Three legs of a six-legged toy are worked by one carrier, which circles with a 2.8 mm radius in the fore-and-aft plane and never tilts. Datum: the robot's upright axis at mid-height of the link eyes; x left, y back, z up.

- It hangs on two nylon sheaves, 11 mm across, at y ±8.84, z 42.8, x 12.4 to 15.9.
- It carries three link eyes, 5 mm high with 4.1 mm bores, at radius 16.3: one in front, the others 120 degrees round. A washer-head screw, 2.2 by 6 mm, holds each eye from below.
- The gearbox wall is at x 12.2.
- A slot in the waist ring, z 16.9 to 18.5, runs between x 12.2 and 15.85. From y −1.4 to 15.8, where it guides the carrier, it opens out to x 19.75.
- A second carrier comes down to z 5.4 above it. That one is notched for this one's upright and gusset, and its three posts, 6.8 mm across, come down midway between this one's arms, at radius 16.3.
- The leg frame's bowl surrounds it, with an inner radius of 25.3 at the spider's height.
- A shoulder lever swings outside x 17.3, above z 36.

A press on the head pulls 47 N down at each eye. A 67 N pull on a foot can bring 200 N sideways to one eye, until the link meets its stop. 200,000 a year.

The load hangs from the middle but the sheaves sit 14 mm to the side, so the upright bends. With 3 × 47 = 141 N, a plate of 3.3 by 10.4 mm alone would see 105 MPa. Two ribs 2.8 mm wide, standing out to x 19.6, make it a channel and bring this to about 40 MPa. They slope away above the waist ring, clear of the shoulder lever.

Acetal is stiff and slides well on nylon sheaves. Moulding joins upright, arms and posts in one piece; a slide forms the upright and its eyes, which have 0.14 mm of play.

The three-armed spider is 2.5 mm thick, 0.3 mm under the other carrier at its lowest. Its stiffness therefore comes from ribs 7.5 mm deep underneath. The upright stands over one post, with a gusset toward the centre.

The 200 N side load is more than it bears. It may keep a set before the link's stop takes over, so this needs testing.

CAD program (build123d, mm):

```python
"""Left strider. A ribbed three-armed spider under a channel, about the middle of its posts."""

import math
from build123d import *

DRAFT = 1
FINE_DRAFT = 0.6  # pilot holes
PLAY = 0.2
PILOT = 1.75
WASHER_D = 7
DECK_TOP = 74
SHOULDER_Z = 98.3
WHEEL_TEETH = 32
PINION_TEETH = 10
CENTRES = 10.7
THROW = 2.8
SHEAVE_D = 11
SHEAVE_PLAY = 0.14
CRANK_Y = CENTRES * math.sin(math.pi * 13 / (WHEEL_TEETH + PINION_TEETH))  # 13 pitches apart, so that both cranks stand alike
STRIDER_X = (12.4, 15.7)
LEFT_UPRIGHT = (2, 12.4)
LEFT_RIB = 2.8
LEFT_RIB_X = 19.6
FULCRUM_Z = 55.5
POST_R = 16.3
POST_D = 3.9
EYE_H = 5
SPIDER_T, SPIDER_RIB = (2.5, 2.9), (3, 7.5)  # the left and the right spider, and the ribs under the left one


def sin(degrees):
    return math.sin(math.radians(degrees))


def cos(degrees):
    return math.cos(math.radians(degrees))


def tan(degrees):
    return math.tan(math.radians(degrees))


def around(angle, r, z=0):
    """A point r from the waist's axis; angle 0 is the front, 90 the robot's left."""
    return Vector(r * sin(angle), -r * cos(angle), z)


POST_END = EYE_H / 2 + PLAY / 2
STRIDER_RISE = SPIDER_T[0] + 2 * THROW + 0.3  # the right spider passes over the left one
X = Vector(1, 0, 0)
Z = Vector(0, 0, 1)
CUT, KEEP = Mode.SUBTRACT, Mode.INTERSECT


def rod(at, way, d, length, draft=0):
    """A round body from at along way, which narrows by its draft."""
    place = Plane(at, z_dir=way)
    return Solid.make_cone(d / 2, d / 2 - length * tan(draft), length, place) if draft else Solid.make_cylinder(d / 2, length, place)


def peg(at, way, d, length, draft=DRAFT):
    add(rod(at, way, d, length, draft))


def bore(at, way, d, depth, draft=0):
    add(rod(at, way, d, depth, draft), mode=CUT)


def pilot(at, way, depth):
    """The hole in which a screw forms its thread."""
    bore(at, way, PILOT, depth, FINE_DRAFT)


def outline(points, radius=0, inset=0):
    with BuildSketch() as sketch:
        with BuildLine():
            Polyline(*points, close=True)
        make_face()
        if inset:
            offset(amount=-inset, kind=Kind.INTERSECTION)
        if radius:
            fillet(sketch.vertices(), radius)
    return sketch.face()


def oblong(u, v, radius=0):
    return outline([(u[0], v[0]), (u[1], v[0]), (u[1], v[1]), (u[0], v[1])], radius)


def prism(face, plane, start, end, draft=0):
    """An outline drawn on plane, from level start to level end; it narrows by its draft on the way."""
    first = face.outer_wire()
    if not draft:
        return Solid.extrude(plane.offset(start) * face, plane.z_dir * (end - start))
    last = first.offset_2d(-abs(end - start) * tan(draft), Kind.INTERSECTION)
    return Solid.make_loft([plane.offset(start) * first, plane.offset(end) * last], ruled=True)


def pad(face, plane, start, end, draft=0, mode=Mode.ADD):
    add(prism(face, plane, start, end, draft), mode=mode)


def turned(points, plane=Plane.XZ, axis=Axis.Z):
    return Solid.revolve(plane * outline(points), 360, axis)


def stadium(length, width, at=(0, 0), angle=0):
    with BuildSketch() as sketch:
        with Locations(at):
            SlotOverall(length, width, rotation=angle)
    return sketch.face()


def spider_levels(right):
    low = POST_END + STRIDER_RISE * right
    return low, low + SPIDER_T[right]


def strider_upright(legs, top):
    """A plate that hangs on the two eccentrics; legs is its outline below them, as y and z."""
    high = SHOULDER_Z - FULCRUM_Z
    with BuildSketch() as plate:
        add(stadium(2 * CRANK_Y + SHEAVE_D + 4, SHEAVE_D + 4, (0, high)))
        add(outline(legs))
    with BuildPart() as upright:
        pad(plate.face(), Plane.YZ, STRIDER_X[0] - 0.2, STRIDER_X[1], DRAFT)
        thin = outline([(0, 0), (STRIDER_X[0] - 0.15, 0), (STRIDER_X[0] - 0.15 + 60 * tan(0.5), 60), (0, 60)])
        pad(thin, Plane.XZ, -30, 30, mode=CUT)
        split(bisect_by=Plane.XY.offset(top - 0.5))
        for y in (-CRANK_Y, CRANK_Y):
            bore((STRIDER_X[1], y, high), -X, SHEAVE_D + SHEAVE_PLAY, 5, 0.5)
    return upright.part


def strider_posts(right):
    """Each post carries an upper link's eye."""
    low, top = spider_levels(right)
    for angle in (0, 120, 240):
        cored = right and angle != 120  # the third post lies under the upright, and its pilot hole cores it
        if right:
            peg(around(angle, POST_R, low), -Z, WASHER_D - PLAY, STRIDER_RISE)
        peg(around(angle, POST_R, POST_END), -Z, POST_D, 2 * POST_END, 0.5)
        pilot(around(angle, POST_R, -POST_END), Z, 7.5 if cored else top + POST_END - 0.9)
        if cored:
            bore(around(angle, POST_R, top), -Z, 2.8, top - 6, DRAFT)


(low, top), (front, back), high = spider_levels(False), LEFT_UPRIGHT, SHOULDER_Z - FULCRUM_Z
guide = DECK_TOP - FULCRUM_Z + THROW + 0.5  # up to here the ribs run in the waist ring
with BuildSketch() as spider:
    for angle in (0, 120, 240):
        add(stadium(POST_R + 8.4, 8.4, tuple(around(angle, POST_R / 2))[:2], angle - 90))
    add(outline([(0, front - 0.2), (LEFT_RIB_X + 0.1, front - 0.2), (LEFT_RIB_X + 0.1, back + 0.2), (9, back + 0.2)]))
with BuildPart() as ribs:
    for y in (front + 0.1, back - LEFT_RIB - 0.1):
        pad(oblong((y, y + LEFT_RIB), (top - 1, high)), Plane.YZ, STRIDER_X[1] - 0.5, LEFT_RIB_X, DRAFT)
    pad(outline([(14, top - 0.5), (LEFT_RIB_X, top - 0.5), (LEFT_RIB_X, guide), (STRIDER_X[1] - 0.2, high - 8), (14, high - 8)]), Plane.XZ, -30, 30, mode=KEEP)
with BuildPart() as part:
    pad(spider.face(), Plane.XY, top, low)
    add([strider_upright([(front, 0), (back, 0), (back, high), (front - 9, high), (front - 9, high - 7), (front, guide + 4)], top), ribs.part])
    for angle in (0, 120, 240):
        pad(stadium(POST_R - 3.6, SPIDER_RIB[0], tuple(around(angle, (POST_R - 6.6) / 2))[:2], angle - 90), Plane.XY, low, low - SPIDER_RIB[1], DRAFT)
    gusset = outline([(4.5, top), (POST_R - 0.5, top), (POST_R - 0.5, top + 8), (POST_R - 3, top + 8)])
    pad(gusset, Plane((0, 0, 0), x_dir=around(120, 1), z_dir=around(30, 1)), -1.6, 1.6)
    add(turned([(POST_R + 1.4, low), (POST_R + 9.4, low), (POST_R + 9.4, low + 8 * tan(17))]), mode=CUT)  # clears the lifted links
    strider_posts(False)

result = part.part
```
